A machined head hangs between two welded arms that are never exactly the right distance apart. A packing piece on each side fills the gap, so that the bolts don't bend the arms inward.

- Nominal gap: 1 mm on each side.
- The arm's face is 20 mm high. Two M6 bolts cross the gap at its mid-height, 26 mm apart.
- The head rests on 4 mm pins that lie on top of the arm and also cross the gap.
- The piece must go in from one end with the head standing on its pins and both bolts loosely in place, and must not drop out if the bolts work loose a little.
- The head's flat side reaches 11 mm beyond one bolt and at least 12 mm beyond the other.
- Damp greenhouse; 50 a year.

Since the bolts are already in, a plate with two closed holes could never be fitted. I make it a fork: a slot 6.6 mm wide runs in from one end and stops round the second bolt, so the shim slides over both and its position is set by the slot's end.

It is 49 mm long, which covers the head's seat around both bolts, and 18 mm high. That leaves 1 mm under the pins on top of the arm, so the shim never lifts the head off them.

I cut it from 1 mm stainless sheet and tumble it, because a burr would spoil the fit. Stainless won't rust in a gap that holds water. Another sheet thickness with the same outline suits a carrier that comes out wider or narrower.

The model, in CadQuery:

```python
"""Head shim. A fork that is pushed in over both bolts before they are drawn tight."""

import cadquery as cq

TUBE_S = 20
HEAD_BACK = 15
GATE_X = -34
SHIM_T = 1  # between the head and each arm, chosen to suit the carrier as welded
HEAD_BOLT_XS = (-23, 3)
CLEAR = {3: 3.4, 4: 4.5, 5: 5.5, 6: 6.6, 8: 8.5, 10: 10.5, 16: 16.2}

slot = (
    cq.Workplane("XY")
    .moveTo(GATE_X, -CLEAR[6] / 2)
    .lineTo(HEAD_BOLT_XS[1], -CLEAR[6] / 2)
    .threePointArc((HEAD_BOLT_XS[1] + CLEAR[6] / 2, 0), (HEAD_BOLT_XS[1], CLEAR[6] / 2))
    .lineTo(GATE_X, CLEAR[6] / 2)
    .close()
    .extrude(SHIM_T)
)

shim = (
    cq.Workplane("XY")
    .center((GATE_X + HEAD_BACK) / 2, 0)
    .rect(HEAD_BACK - GATE_X, TUBE_S - 2)
    .extrude(SHIM_T)
    .edges("|Z")
    .fillet(2)
    .cut(slot)
)

result = shim
```
